- Spreads dry argon from a pressure regulator to the users in a laboratory machine.
- Datum: centre of the part's foot on the deck; x right, y to the rear.
- Deck: 1.5 mm sheet with 4.5 mm holes at (-19, -7.5) and (19, 7.5), screwed from below with M4×8. Drain slots to stay open lie 27 mm in front and behind.
- Supply tube from the left, pressure gauge line to the right, both on G1/8 push-in fittings 14 mm across.
- On top: a G1/8 relief valve 15 mm across, a pressure switch 14 mm across and two tube nuts 8 mm across, the last three on 1/4-28 ports. All are turned in by hand or key.
- Pressure: 0.7 bar; relief at 1 bar.
- Room: 104 mm to the left, fittings and tube included.
- 100 a year.

Only dry gas passes, so aluminium does, and it holds threads that are undone for service. The body is a block of 110 by 24 by 24 mm with an 8 mm bore from end to end. Both ends are tapped G1/8, so supply and gauge share one drilling.

The relief valve sits at x -30, on the supply side, and opens to the bore through a 4.5 mm hole. The three 1/4-28 ports follow at -8, 8 and 30. The relief valve and the switch are the widest parts and take the outer places, 22 mm from the next axis, so fingers reach every fitting.

The M4 threads in the foot are 8 mm deep and come up beside the bore. At 7.5 mm off the centre line they leave about 2 mm of wall to it. The 24 mm depth keeps the drain slots clear. The block is milled and drilled from sawn bar.

The part in CadQuery (millimetres):

```python
"""Gas manifold."""

import cadquery as cq

UNF, G18 = 6.35, 9.73  # 1/4-28 UNF, G1/8
PITCH = {4: 0.7, G18: 0.907}
CORE = {4: 3.3, UNF: 5.45, G18: 8.8}
PORT_DEPTH = 6
PORT_THREAD = 4.5
TUBE_WAY = 1.8
MANIFOLD = (110, 24)
MANIFOLD_PORTS = (-8, 8, 30)
RELIEF_X = -30


def tap(at, d, depth):
    """Blind threads, drilled three pitches deeper."""
    return at.cboreHole(CORE[d], d, depth, depth + 3 * PITCH[d])


def port(face, points, depth, bore):
    """Standard flat-bottomed 1/4-28 UNF tube ports, with a passage to that depth."""
    return (
        face.pushPoints(points)
        .hole(bore, depth)
        .pushPoints(points)
        .cboreHole(CORE[UNF], UNF, PORT_THREAD, PORT_DEPTH)
    )


MANIFOLD_HOLES = [(-19, -7.5), (19, 7.5)]

length, size = MANIFOLD
manifold = (
    cq.Workplane("XY")
    .box(length, size, size, centered=(True, True, False))
    .faces(">X")
    .workplane(origin=(0, 0, size / 2))
    .hole(8)
)
for end in ("<X", ">X"):  # G1/8 ports
    manifold = tap(manifold.faces(end).workplane(origin=(0, 0, size / 2)), G18, 7)

relief = [(RELIEF_X, 0)]
manifold = (
    manifold.faces(">Z")
    .workplane(origin=(0, 0, size))
    .pushPoints(relief)
    .hole(4.5, size / 2)
)
manifold = tap(manifold.pushPoints(relief), G18, 5.5)
manifold = port(manifold, [(x, 0) for x in MANIFOLD_PORTS], size / 2, TUBE_WAY)

# seen from below, y is turned over
underside = cq.Workplane(cq.Plane(origin=(0, 0, 0), xDir=(1, 0, 0), normal=(0, 0, -1)))
manifold = tap(
    manifold.copyWorkplane(underside).pushPoints([(x, -y) for x, y in MANIFOLD_HOLES]), 4, 8
)

result = manifold
```
